When a drone's parachute opens, its bridle pulls aft with up to 2,300 N on two small ribs at the centreline. Design the flat member that carries this pull sideways into the body's two main ribs.

Measure from the centreline and the rear face of the main spar. The spar is 6 mm plywood. A second cross wall, 3 mm thick, has its front face 79 mm behind the spar. The main ribs' inboard faces are 165 mm either side. The two loaded ribs stand on the member's top face, 16 to 22 mm from the centreline. Spar and wall may be slotted right through between 60 and 120 mm from the centreline; in the spar's thicker plywood the laser cuts no slot narrower than 4.5 mm. Everything is bonded. Sixty a year, working from -40 to +50 °C.

Lying flat, the member works as a deep beam on its side: the spar and the cross wall are its flanges, and the deck is the web between them. Each half carries 1,150 N in shear. In 3 mm birch plywood, 78.8 mm deep, that is 1,150 / (78.8 × 3) = 4.9 MPa, about half of what such plywood takes in its plane. I therefore leave the sheet whole, with no lightening holes.

It is laser-cut, 329.8 mm wide, with 0.1 mm left for glue at every edge. On each side a 40 mm tenon, 70 to 110 mm from the centreline, runs through the spar in front and the wall behind. The rear two fit closely in the wall and set the deck's level while the glue cures. The front two lie on the lower edges of the spar's slots, which are 4.7 mm high with their glue lines; the 1.6 mm left above them is filled with thickened epoxy. All four lock the deck to its flanges so that the joint doesn't rest on edge glue alone.

At the main ribs there are no tenons, and edge glue alone would be too weak. Each end would pass its 1,150 N on through 78.8 × 3 mm of glue, again 4.9 MPa, but here on the rib's face, where plywood's veneers shear off at some 2 to 3 MPa. So a spruce strip of 10 × 10 × 78 mm runs along each end, in the corner between the deck's top face and the rib. The strip alone carries the load at 1,150 / (78 × 10) = 1.5 MPa.

The same shear runs along spar and wall, and there the tenons don't help enough. Over the 143 mm from a loaded rib to a main rib, the deck passes 1,150 / 78.8 × 143 = 2,090 N into each flange. At the wall, 103 × 3 mm of edge glue and the tenon's two faces of 40 × 3 mm make 549 mm², which would bear 3.8 MPa: too much. At the spar, where the tenon's faces are 40 × 6 mm, 789 mm² would bear 2.6 MPa, which leaves no margin. So spruce strips of 10 × 10 × 132 mm run in the corners between the deck's top face and both spar and wall too, from each loaded rib to the strip at the main rib. They alone carry the load at 2,090 / (132 × 10) = 1.6 MPa. All six strips are bonded to the sheet first, flush with its edges, and are glued to ribs, spar and wall as the deck is built in. They close the spar's slots from behind, so the epoxy above the front tenons goes in from the front.

CAD program (build123d, mm):

```python
"""Upper deck. With the main spar and the cross wall behind it (BAY_WALL) as its flanges, it takes the bridle's pull aft to the main ribs (INNER_RIB).

x is measured from the centreline, y aft from the drone's nose, so that the spar's rear face lies at y = 975, and z up from the deck's underside.
"""

from build123d import *

LEFT, RIGHT = 1, -1
SIDES = (LEFT, RIGHT)
BOND = 0.1  # glue line
PLY = 3
THICK_PLY = 6
TENON = 40
MAIN_SPAR_Y = 975
BAY_WALL_Y = 1057
INNER_RIB_X = 165
DECK_TENON_X = 70
ANCHOR_X = 16  # inboard faces of the two loaded ribs
STRIP = 10  # side of the square spruce strips
STRIP_PLAY = 0.4  # at the strips' ends


def cut_out(x0, x1, y0, y1, corner=0, mode=Mode.SUBTRACT):
    with Locations(((x0 + x1) / 2, (y0 + y1) / 2)):
        if corner:
            RectangleRounded(abs(x1 - x0), abs(y1 - y0), corner, mode=mode)
        else:
            Rectangle(abs(x1 - x0), abs(y1 - y0), mode=mode)


def tenon(x0, x1, y0, y1):
    cut_out(x0, x1, y0, y1, mode=Mode.ADD)


half = INNER_RIB_X - BOND
front, rear = MAIN_SPAR_Y + BOND, BAY_WALL_Y - PLY - BOND
with BuildPart() as deck:
    with BuildSketch():
        tenon(-half, half, front, rear)
        for side in SIDES:
            tenon(side * DECK_TENON_X, side * (DECK_TENON_X + TENON), MAIN_SPAR_Y - THICK_PLY, BAY_WALL_Y)
    extrude(amount=PLY)
    with BuildSketch(Plane.XY.offset(PLY)):  # spruce strips, bonded on; they carry the shear into main ribs, spar and wall
        for side in SIDES:
            cut_out(side * (half - STRIP), side * half, front + STRIP_PLAY, rear - STRIP_PLAY, mode=Mode.ADD)
            for y in (front, rear - STRIP):
                cut_out(side * (ANCHOR_X + THICK_PLY + BOND + STRIP_PLAY), side * (half - STRIP - STRIP_PLAY), y, y + STRIP, mode=Mode.ADD)
    extrude(amount=STRIP)

result = deck.part
```
